Ten glass sandwiches stand in a clear, open-topped box while gel sets between their plates. This piece closes the box at the rear.

- It stands between two side walls 182 mm apart, behind a floor 22 thick, and is cemented to all three. It reaches from the floor's underside to the rim, 183 higher. The side walls are cut flush with its rear face.
- Glass and liquid push it backwards with about 86 N, spread over 182 x 161 mm.
- For loading, the box lies on this face on the bench.
- The liquid must be visible through it.
- Mass: 300 g at most.
- Water and weak detergent, 4 to 45 °C.
- Quantity: 500 a year.

The neighbours set the outline, 182 x 183, so only the thickness is open. Spread evenly, 86 N is 2.9 kPa. A strip of 6 mm sheet across the 182 mm span then sees 0.75 × 0.0029 × 182² / 6² = 2 MPa, which is low for acrylic, and the floor joint helps as well. At 6 mm the piece weighs 238 g; 8 mm would weigh 317 g and miss the limit.

Cast acrylic is clear and bonds to the other walls with solvent cement. The outline is milled, not laser-cut, because the cement would craze a laser-cut edge. Both faces stay plain, so the box lies flat on the bench for loading.

The part in FreeCAD (millimetres):

```python
"""Back."""

import FreeCAD as App
import Part
from FreeCAD import Vector

PLATE_W, PLATE_H, PLATE_PLAY = 180, 160, 1
ROOM_W = PLATE_W + 2 * PLATE_PLAY
ROOM_H = PLATE_H + PLATE_PLAY
BACK_T = 6
FLOOR_T = 22
HEIGHT = FLOOR_T + ROOM_H

back = Part.makeBox(ROOM_W, BACK_T, HEIGHT, Vector(-ROOM_W / 2, 0, 0))

result = back
Part.show(result)
```
